- In a spectrophotometer, this wall parts the lamp's side from the grating's side. It holds both slits and the filter wheel's motor.
- Datum: x 0 at the exit slit, y 0 at the slits' plane with the lamp on the +y side, z 0 on the optical base (mm).
- Slits: round mounts, 12.7 mm across, turned to align and then cemented, at x 0 and -100, z 51. Their mounts reach 2 mm behind the plane.
- Filter motor on the lamp side, axis x 0, z 30: 22 mm spigot, M2.5 screws on a 23 mm square, 105 g.
- Wheel stop: a 3 mm pressed stud at x -21, z 30.
- Base: M4 points at x -113, -38 and 24, y 12.
- Cover inside: x -184 to 34 at the foot, 2 mm less each side at the top; ceiling z 89.5. Separate foam closes the gaps.
- No shiny surfaces. 2,000 a year.

One bent angle does the whole job: an upright for the slits and motor, and a foot for the three base screws. I choose 2 mm steel, since the slit mounts are 2 mm deep behind their plane and so get a seat over their full depth.

The upright is 210 mm wide and 86 mm high. It stays clear of the cover at the leaning top corners and leaves the last gaps to the foam. The foot reaches 18 mm toward the lamp and has 4.5 mm holes for M4.

Laser cutting puts slits, motor and stop in one pattern, which matters because the wheel must bring each filter in front of the exit slit. The slit holes are 12.9 mm, so a mount can be turned parallel before it is cemented. The motor's hole is 22.4 mm and leaves 3.3 mm of steel below the exit slit's hole. Matt black paint kills reflections.

The part in CadQuery (millimetres):

```python
"""Slit wall. The brief's x 0 and y 0 lie at x -12 and y 323 here; z 0 is the same."""

import cadquery as cq

THICK = 2
CHASSIS_Z = 19
FLOOR = CHASSIS_Z + THICK
CLEAR_M4 = 4.5
BEAM_Z = 108
LEG = 30
BASE_T = 6
DECK = FLOOR + LEG + BASE_T
BEAM = BEAM_Z - DECK
BASE_X = -87
SLIT_Y = 323
SLIT_PITCH = 100
SLIT_D = 12.7
EXIT_X = -12
ENTRY_X = EXIT_X - SLIT_PITCH
PARTITION_H = 86
SLIT_SCREWS = [(x, SLIT_Y + 12) for x in (-125, -50, 12)]
WHEEL_PITCH = 21
WHEEL_STUD = 3
NEMA11 = 23

front = SLIT_Y - THICK
bend = 2 * THICK  # outer bend radius; the inner one is THICK

# Folded sheet: upright wall with a foot toward the lamp (+y)
wall = (
    cq.Workplane("YZ", origin=(BASE_X - 105, 0, 0))
    .moveTo(front, PARTITION_H)
    .lineTo(front, bend)
    .tangentArcPoint((bend, -bend))
    .lineTo(SLIT_Y + 18, 0)
    .lineTo(SLIT_Y + 18, THICK)
    .lineTo(SLIT_Y + THICK, THICK)
    .tangentArcPoint((-THICK, THICK))
    .lineTo(SLIT_Y, PARTITION_H)
    .close()
    .extrude(210)
)

# Beam holes, then the wheel's motor and stud holes
wall = (
    wall.copyWorkplane(cq.Workplane("XZ", origin=(0, front, 0)))
    .pushPoints([(ENTRY_X, BEAM), (EXIT_X, BEAM)])
    .hole(SLIT_D + 0.2)
    .center(EXIT_X, BEAM - WHEEL_PITCH)
    .pushPoints([(-WHEEL_PITCH, 0)])
    .hole(WHEEL_STUD)
    .pushPoints([(0, 0)])
    .hole(22.4)
    .rarray(NEMA11, NEMA11, 2, 2)
    .hole(2.9)
)

# Screw holes in the foot
wall = (
    wall.copyWorkplane(cq.Workplane("XY", origin=(0, 0, THICK)))
    .pushPoints(SLIT_SCREWS)
    .hole(CLEAR_M4)
)

result = wall
```
